An unmanned aircraft airs its battery bay and its fuel bay through round holes in the belly. Each bay has one hole where air enters and one where it leaves. This part covers a hole and turns the air.

- The hole is 20 mm across, in a smooth plastic skin that is flat around it, or bowed by about 0.3 mm at the rearmost hole. Datum: the hole's centre on the skin's outside.
- One design serves all four holes: two face forward, two aft.
- Air passes along the belly at 28 to 33 m/s.
- Other fittings begin 35 mm from the datum lengthways; 30 mm is free to each side.
- No hole may be added to the skin.
- It meets sun, dust and petrol vapour.
- 400 a year.

One shape has to work both as inlet and as outlet, so I make a plain hood that is simply turned round. A 40 x 32 mm flange, 1.2 mm thick, surrounds the 20 mm hole and gives the adhesive a broad face, so the skin needs no screws.

The hood is 26 mm wide and stands 11 mm off the belly at its mouth. Inside, the mouth is 23.6 x 8.5 mm, or 200 mm². At 28 m/s no more than 5.6 L/s can enter. If the bends and the outlet's hood leave only half of that, 2.8 L/s still renews the air of the fuel bay, some 27 L around the tank, about every 10 s, which is ample for carrying vapour away. The closed end slopes up at about 28°, so that it meets the airstream gently when the mouth faces aft.

Walls are about 1.2 mm throughout. I print it in PA12 powder: the hollow under the roof needs no supports, and loose powder falls out through mouth and hole. At 400 small pieces a year, many fit in one build and no mould is needed. Paint keeps off the sun.

The model, in FreeCAD:

```python
"""Air scoop."""

import FreeCAD as App
import Part
from FreeCAD import Vector

SCOOP_D = 20
PRINT_WALL = 1.2


def brick(xs, ys, zs, radius=0):
    low, high = [min(v) for v in (xs, ys, zs)], [max(v) for v in (xs, ys, zs)]
    solid = Part.makeBox(*(b - a for a, b in zip(low, high)), Vector(*low))
    if not radius:
        return solid
    upright = [e for e in solid.Edges if e.BoundBox.ZLength > max(e.BoundBox.XLength, e.BoundBox.YLength)]
    return solid.makeFillet(radius, upright)


def both(size):
    return -size / 2, size / 2


def prism(points, ys):
    """Extrude a profile of (x, z) points from ys[0] to ys[1]."""
    corners = [Vector(x, ys[0], z) for x, z in points]
    face = Part.Face(Part.makePolygon(corners + corners[:1]))
    return face.extrude(Vector(0, ys[1] - ys[0], 0))


def make_air_scoop():
    """z = 0 lies on the belly, and z points away from it, so downward on the aircraft; its mouth looks along x."""
    scoop = brick(both(40), both(32), (0, PRINT_WALL), 4)
    scoop = scoop.fuse(prism([(-19, 0), (16, 0), (16, 11), (0, 10)], both(26)))
    scoop = scoop.cut(prism(
        [(-14, PRINT_WALL), (17, PRINT_WALL), (17, 9.8), (0.3, 8.8)],
        both(2 * (13 - PRINT_WALL)),
    ))
    scoop = scoop.cut(Part.makeCylinder(SCOOP_D / 2, PRINT_WALL))
    return scoop.removeSplitter()


result = make_air_scoop()
Part.show(result)
```
